Design the arm that carries the front right rotor of a folding quadcopter. Datum: hinge axis at the arm's underside; x toward the motor, z up, +y the leading side.

- Hinge: cheeks at z = -0.3 and 14.6, the upper with a greased race 12.5 to 14.8 mm across. Pin 3 mm. Below, a fixed 7.6 mm ring reaches into the arm. A sliding cam, 7.5 mm with two opposed keys 2.6 wide to radius 5.1, is pushed down by a 6.6 mm spring, which pushes the arm up at z = 13 with 45 N.
- The arm folds 96.5° toward -y; open, its +y side rests on a stop near the hinge.
- Motor: axis x = 96.3, face z = 11.3, base 24.4 mm, three M2 on a 16 mm circle. Thrust 3.0 N, torque 0.04 N m.
- A bracket for the landing leg, 24.85 mm across, closes the pod from below, flush at z = -2.1. Two 7 mm towers on it meet the pod's floor at the two motor screws nearer the hinge, which clamp it with 1.3 mm of plastic under their heads.
- Six wires up to 1.1 mm run inside. A lamp lens, 29 mm long, sits at x = 46.5 on the leading edge.

60,000 a year, outdoors.

Wires, spring and cam all have to go in, so the arm is a channel open below, moulded in PC-ABS for toughness. Walls are 1.2 mm under a ridged roof. A shoulder along each wall takes a closing strip, which makes the channel a box.

At the root, a tube with a 7.7 mm bore and two 2.7 mm keyways takes the cam and turns it with the arm. A 3.1 mm hole above it runs on the pin, so pin and lower ring are the two journals.

A ring of 12.6 to 14.6 mm on top stands 0.28 mm proud and bears on the race. The spring then holds the arm square up to 45 x 7.3 = 329 N mm, while thrust asks 3.0 x (96.3 - 7.3) = 267. Webs tie the tube to the side that meets the stop.

The pod is 27.4 mm across. Its 24.6 mm recess centres the motor on a 1.5 mm floor with 2.2 mm screw holes. The outermost hole has a 1.3 mm boss below, so its screw's head sits level with the two that hold the leg's bracket. The leading wall is notched for the lens.

The model, in CadQuery:

```python
"""Front right arm."""

import math
import cadquery as cq

WALL, RIB, DRAFT = 1.3, 1.0, 0.7
LEAD_IN = 0.3
FOLD = 96.5
HINGE_PLAY = 0.3
PIN_D = 3
CAM_D, CAM_RISE, CAM_RAMP, CAM_LOBES, CAM_SEAT = 7.6, 1.2, 25, 3, -2.3  # the ramps slope at 45 degrees and are greased
FIXED_BASE, SLIDING_BASE, CAM_KEY, KEY_PLAY = 3.9, 2.4, (2.6, 5.1, 2), 0.1  # two opposed keys: width, reach and height
JOURNAL_PLAY = 0.1
PIN_BORE, PIN_MOUTH = PIN_D + JOURNAL_PLAY, 3.7  # the pin guides the sliding cam and is the arm's upper journal
CAM_LEAD = (360 / CAM_LOBES - FOLD) / 2  # the cams are this far from their seat at either stop, and press the arm against it
CAM_LIFT = CAM_RISE * CAM_LEAD / CAM_RAMP + 0.02
CAM_TOP = CAM_SEAT + FIXED_BASE + CAM_RISE + CAM_LIFT + SLIDING_BASE
THRUST_RING = (12.6, 14.6)  # it runs in silicone grease, which PC and ABS bear, so that the cams can snap the arm home
ARM_HALF, ARM_HIGH, CREASE, BARREL_D, ARM_DRAFT = 6.3, 14.3, 6.8, 15.8, 1
ROOF_ROOT, ROOF_TIP = (5.2, 14.1), (3.2, 13.7)  # half width and height of the ridge
FRONT_ARM = 96.3
POD_D, POD_BLEND, POD_DROP, FRONT_RIM = 27.4, 6, 2.1, 14.3
SEAT_DEEP, POD_FLOOR = 3, 1.5
LIGHT_X = 46.5
LIGHT_LONG = 29
LIGHT_HIGH = 3.8
STRIP = 1.2
STRIP_ROOT = (13.6, 2.4)
ARM_RIBS = (16.8, 28, 64, 76)
WELD_X, WELD_SEAM = (8, 17), (4.8, 5.35)  # the strip's seams end so far from the hinge's and the motor's axis; their inner and outer edge
MOTOR_SCREW_HEAD = 4.8  # a washer head: 14 MPa on the plastic at 200 N
BASE_D = 24.4
MOTOR_HOLES = [(8 * math.cos(math.radians(a)), 8 * math.sin(math.radians(a))) for a in (0, 120, 240)]  # M2 on a circle of 16


def lean(height, angle=DRAFT):
    return abs(height) * math.tan(math.radians(angle))


def rect(x0, x1, y0, y1):
    return [(x0, y0), (x1, y0), (x1, y1), (x0, y1)]


def whole(half):
    """A symmetric outline from its +x half."""
    return [*half, *((-x, y) for x, y in reversed(half))]


def grown(corners, distance):
    """The corners of a polygon with every side moved out by distance."""
    points = [cq.Vector(x, y, 0) for x, y in corners]
    following = points[1:] + points[:1]
    way = math.copysign(1, sum(a.cross(b).z for a, b in zip(points, following)))
    tips = []
    for before, point, after in zip(points[-1:] + points[:-1], points, following):
        come, go = (point - before).normalized(), (after - point).normalized()
        tip = point + (come + go).cross(cq.Vector(0, 0, way)) * (distance / (1 + come.dot(go)))
        tips.append((tip.x, tip.y))
    return tips


def drafted(corners, small, large, angle=DRAFT):
    """A rib or pocket that has the outline at the level small, and opens toward the level large."""
    return (
        cq.Workplane("XY", origin=(0, 0, small))
        .polyline(corners).close()
        .workplane(offset=large - small)
        .polyline(grown(corners, lean(large - small, angle))).close()
        .loft(ruled=True)
    )


def block(x0, x1, y0, y1, z0, z1):
    return cq.Workplane("XY", origin=(x0, y0, z0)).box(x1 - x0, y1 - y0, z1 - z0, centered=False)


def rod(x, y, d, z0, z1):
    return cq.Workplane("XY", origin=(x, y, z0)).circle(d / 2).extrude(z1 - z0)


def boss(x, y, d, small, large, angle=DRAFT):
    """A round post or hole of diameter d at the level small, with draft toward the level large."""
    cone = cq.Solid.makeCone(
        d / 2, d / 2 + lean(large - small, angle), abs(large - small),
        cq.Vector(x, y, small), cq.Vector(0, 0, math.copysign(1, large - small)),
    )
    return cq.Workplane(obj=cone)


def turned(profile):
    """A body of revolution from its (radius, z)."""
    return cq.Workplane("XZ").polyline(profile).close().revolve(360, (0, 0, 0), (0, 1, 0))


def beam(length, t, z0):
    """The arm's ridged roof from z0 up; with t, the channel under it."""
    foot = [(ARM_HALF - t + lean(z0, ARM_DRAFT), z0)] if z0 < 0 else []
    eaves = (ARM_HALF - t - lean(CREASE, ARM_DRAFT), CREASE)
    root, tip = (whole([*foot, eaves, (ridge - t, top - t)]) for ridge, top in (ROOF_ROOT, ROOF_TIP))
    return (
        cq.Workplane("YZ", origin=(2, 0, 0))
        .polyline(root).close()
        .workplane(offset=length - 11)
        .polyline(tip).close()
        .loft(ruled=True)
    )


def arm_room(length, floor, t):
    """Channel, hinge barrel and pod, hollowed from below."""
    return (
        beam(length, t, -3)
        .cut(boss(length, 0, POD_D + 0.4, floor, 20))
        .union(boss(0, 0, BARREL_D - 2 * lean(13, ARM_DRAFT) - 2 * t + 0.2, ARM_HIGH - t - 0.1, -3, ARM_DRAFT))
        .union(boss(length, 0, POD_D - 2 * t - 2 * lean(floor, ARM_DRAFT), floor, -3, ARM_DRAFT))
    )


def barrel_notch():
    return drafted([(-0.8, 3.5), (-1.6, 9), (-10, 9), (-10, -3.6), (-3, -1.4)], 10.6, -1)


def blend(d, r):
    """How far from a round end's axis its fillet leaves the arm's side, and the point where it meets the round."""
    x, y = math.sqrt((d / 2 + r) ** 2 - (ARM_HALF + r) ** 2), ARM_HALF + r
    share = d / 2 / (d / 2 + r)
    return x, x * share, y * share


KEY_HOUSINGS = [[(3, -3.2), (6.2, -2.5), (7.6, -1.4), (7.6, 1.4), (6.2, 2.5), (3, 3.2)], [(-3, 3), (-5.7, 2.3), (-6.4, 1.2), (-6.6, -2.6), (-5.6, -4.2), (-2.6, -3.6)]]

length, rim = FRONT_ARM, FRONT_RIM
floor, top = rim - SEAT_DEEP - POD_FLOOR, ARM_HIGH - WALL

barrel_side, barrel_x, barrel_y = blend(BARREL_D, 1.5)
pod_side, pod_x, pod_y = blend(POD_D, POD_BLEND)
link = (
    cq.Workplane("XY")
    .moveTo(barrel_side, -ARM_HALF)
    .lineTo(length - pod_side, -ARM_HALF)
    .tangentArcPoint((length - pod_x, -pod_y), relative=False)
    .threePointArc((length + POD_D / 2, 0), (length - pod_x, pod_y))
    .tangentArcPoint((length - pod_side, ARM_HALF), relative=False)
    .lineTo(barrel_side, ARM_HALF)
    .tangentArcPoint((barrel_x, barrel_y), relative=False)
    .threePointArc((-BARREL_D / 2, 0), (barrel_x, -barrel_y))
    .tangentArcPoint((barrel_side, -ARM_HALF), relative=False)
    .close()
    .extrude(CREASE, taper=ARM_DRAFT)
)
link = link.union(beam(length, 0, CREASE))
for x, d, high in ((0, BARREL_D, ARM_HIGH), (length, POD_D, rim)):
    link = link.union(boss(x, 0, d - 2 * lean(CREASE, ARM_DRAFT) - 2 * lean(high - CREASE, 1.2), high, CREASE, angle=1.2))
link = link.union(boss(length, 0, POD_D - 2 * lean(POD_DROP, 4), -POD_DROP, 0, angle=4))
link = link.cut(arm_room(length, floor, WALL - 0.1)).cut(barrel_notch())

# hinge: a tube with two keyways for the sliding cam, and a thrust ring on top
thrust = rod(0, 0, THRUST_RING[1], top + 0.5, ARM_HIGH + HINGE_PLAY - 0.02).cut(rod(0, 0, THRUST_RING[0], ARM_HIGH + 0.1, 16))
link = link.union(boss(0, 0, CAM_D + 2.1, 0, top + 0.5, angle=0.5)).union(thrust)
for housing in KEY_HOUSINGS:
    link = link.union(drafted(housing, STRIP_ROOT[1], top + 0.5, angle=0.5))

# webs from the tube to the side that meets the stop, and over the wires to the other side
inside = beam(length, 0.6, -1).union(rod(0, 0, 14, 0, top + 0.5))
link = link.union(
    drafted([(6, -0.8), (11.8, -5), (11.8, -5.7), (10.2, -5.7), (6, -2.4)], STRIP_ROOT[1], top + 0.5, angle=0.5).intersect(inside)
)
link = link.union(drafted(rect(-RIB / 2, RIB / 2, -7.1, -4.4), STRIP_ROOT[1], top + 0.5, angle=0.5))
for web in ([(6, 0.8), (11.8, 5), (11.8, 5.7), (10.2, 5.7), (6, 2.4)], rect(1.6, 2.6, 3.8, 7)):
    link = link.union(drafted(web, 9.6, top + 0.5, angle=0.5).intersect(inside))

reach, half, mouth_r = CAM_KEY[1] + 0.2, CAM_KEY[0] / 2 + KEY_PLAY / 2, (CAM_D + JOURNAL_PLAY) / 2
bore = turned([(0, 0), (mouth_r + LEAD_IN, 0), (mouth_r, LEAD_IN), (mouth_r - lean(top, 0.5), top), (0, top)])
key_top = CAM_TOP + CAM_RISE + 0.5
flare = lean(key_top, 0.5)
key_mouth = cq.Sketch().rect(2 * (reach + flare), 2 * (half + flare)).vertices().fillet(0.3 + flare).reset()
keyways = cq.Workplane("XY").placeSketch(key_mouth).extrude(key_top, taper=0.5)
# a hole for the hinge pin, with a lead-in
pin_hole = turned([(0, top), (PIN_MOUTH / 2, top), (PIN_BORE / 2, top + LEAD_IN), (PIN_BORE / 2, 16), (0, 16)])
link = link.cut(bore).cut(keyways).cut(pin_hole)

# motor seat
x, y = MOTOR_HOLES[0]
link = (
    link.union(boss(length + x, y, MOTOR_SCREW_HEAD + 0.4, floor - 1.3, floor + 0.3))
    .cut(boss(length, 0, BASE_D + 0.2, rim - SEAT_DEEP, rim + 1))
    .cut(rod(length, 0, 6, floor - 1, rim))
    .cut(block(length - 11.8, length - 8, -2.5, 2.5, floor - 1, rim))
)
for x, y in MOTOR_HOLES:
    link = link.cut(rod(length + x, y, 2.2, floor - 2, rim))

# a shoulder along each wall, to which the closing strip is welded, and ribs that end its way
channel = beam(length, 0.6, -1)
for side in (1, -1):
    shoulder = drafted(rect(WELD_X[0], length - WELD_X[1], side * WELD_SEAM[0], side * 6.2), STRIP, 12, angle=0.5)
    link = link.union(shoulder.intersect(channel))
link = link.cut(block(WELD_X[0], length - WELD_X[1], -WELD_SEAM[1], WELD_SEAM[1], -1, STRIP))
for x in ARM_RIBS:
    for side in (1, -1):
        rib = drafted(rect(x - RIB / 2, x + RIB / 2, side * (3.6 if x < LIGHT_X else 4.3), side * 6.2), STRIP, 12)
        link = link.union(rib.intersect(channel))

light_half = LIGHT_LONG / 2 + 0.1
light = block(LIGHT_X - light_half, LIGHT_X + light_half, -8, -4, -4, LIGHT_HIGH).edges("|Y").fillet(1.6)
link = link.cut(light)

result = link.mirror("XZ")
```
